- This is the tail plate of a beetle-shaped robot. It closes the end of the body and keeps the charging socket in its seat.
- Datum: the body's flat end face, z = 0, z rearward; y = height above the chassis floor; x = 0 on the centre line.
- The end face runs from y = -5 to y = 28 and is 50 wide.
- Two posts leave a 7 mm wide slot between them, open to the rear, from y = 0 up.
- Screw pilots of 1.6 mm at (±13, 25.2), 5 deep.
- Micro-USB socket centred at y = 25: body 10 x 3.2 mm, flush with the end face; its 7.5 x 2.5 mm mouth stands 2 mm further out.
- Pulling out the charging lead draws the socket rearward with about 10 N.
- In plain view, indoors. 20 a year.

The socket's mouth stands 2 mm out, so a 2 mm plate ends flush with it and lets the plug seat fully. The notch for the mouth is 7.9 mm wide. The 10 mm socket body can't follow it out, because the plate laps it by about 1 mm on each side; that takes the 10 N when the lead is pulled. The notch is open at the top and widens there.

Both screws are near the top, close to that load. At the bottom a spigot, 6.6 mm wide and 3 mm deep, fits between the posts with 0.2 mm on each side and keeps the plate from swinging. Its edges are bevelled to find the slot.

PLA is stiff and strong enough here. Printed on its outer face, the plate shows a smooth side, and the spigot simply grows upward.

The part in build123d (millimetres):

```python
"""Rear cover. y is the height above the chassis floor, z points rearward."""

from build123d import *

FLOOR_Z = 47.4
BAY_H = 23.2
DECK_T = 4.8
DECK_H = BAY_H + DECK_T
TAIL_Z = 42.4
WALL = 2
PLAY = 0.2
CLEAR = 2.4
LEAD_IN = 0.3
COVER_TOP_X, COVER_LOW_X, COVER_DROP, COVER_R, COVER_SCREW, COVER_SINK = 21, 20, 0.2, 2.5, (13, 25.2), 3.6
COVER_NOTCH = 11
SPIGOT = (12, 3)
USB_MOUTH = (7.5, 2.5)
USB_Z = 25
USB_SLOT = 7
LOW = (Align.CENTER, Align.CENTER, Align.MIN)


def both(x, *rest):
    """A place and its twin across x = 0."""
    return [(-x, *rest), (x, *rest)]


def block(xs, ys, zs, mode=Mode.ADD):
    """A box between two values on each axis."""
    with Locations((sum(xs) / 2, sum(ys) / 2, sum(zs) / 2)):
        Box(abs(xs[1] - xs[0]), abs(ys[1] - ys[0]), abs(zs[1] - zs[0]), mode=mode)


def holes(places, way, d, depth, mouth=None):
    """Holes from the given places along way, with a 90 degree mouth."""
    mouth = mouth or d + 2 * LEAD_IN
    with Locations(*[Plane(p, z_dir=way) for p in places]):
        Cylinder(d / 2, depth, align=LOW, mode=Mode.SUBTRACT)
        Cone(mouth / 2, d / 2, (mouth - d) / 2, align=LOW, mode=Mode.SUBTRACT)


def outline(points, plane=Plane.XY):
    """A closed polygon on a plane."""
    with BuildSketch(plane) as sketch:
        with BuildLine():
            Polyline(*points, close=True)
        make_face()
    return sketch.sketch


def prism(sketch, z0, z1, mode=Mode.ADD):
    """Extrudes a sketch of the xy plane between two heights."""
    extrude(Pos(0, 0, z0) * sketch, z1 - z0, dir=(0, 0, 1), mode=mode)


top, low = DECK_H - COVER_DROP, TAIL_Z - FLOOR_Z
with BuildPart() as cover:
    with BuildSketch() as plate:
        Polygon((-COVER_LOW_X, low), (COVER_LOW_X, low), (COVER_TOP_X, top), (-COVER_TOP_X, top), align=None)
        fillet(plate.vertices().group_by(Axis.Y)[0], COVER_R)
    extrude(amount=WALL)
    chamfer(cover.edges().group_by(Axis.Z)[-1], 0.4)
    # Spigot between the tail posts
    block((PLAY - USB_SLOT / 2, USB_SLOT / 2 - PLAY), (PLAY, SPIGOT[0]), (-SPIGOT[1], 0))
    chamfer(cover.edges().group_by(Axis.Z)[0], 0.5)
    # Notch in the top edge, round the USB socket
    half, sill = USB_MOUTH[0] / 2 + PLAY, USB_Z - USB_MOUTH[1] / 2 - PLAY
    notch = [(half, sill), (half, USB_Z + USB_MOUTH[1] / 2), (COVER_NOTCH / 2, top)]
    prism(outline(notch + [(-x, y) for x, y in reversed(notch)]), 0, WALL, Mode.SUBTRACT)
    holes(both(*COVER_SCREW, WALL), (0, 0, -1), CLEAR, WALL, COVER_SINK)

result = cover.part
```
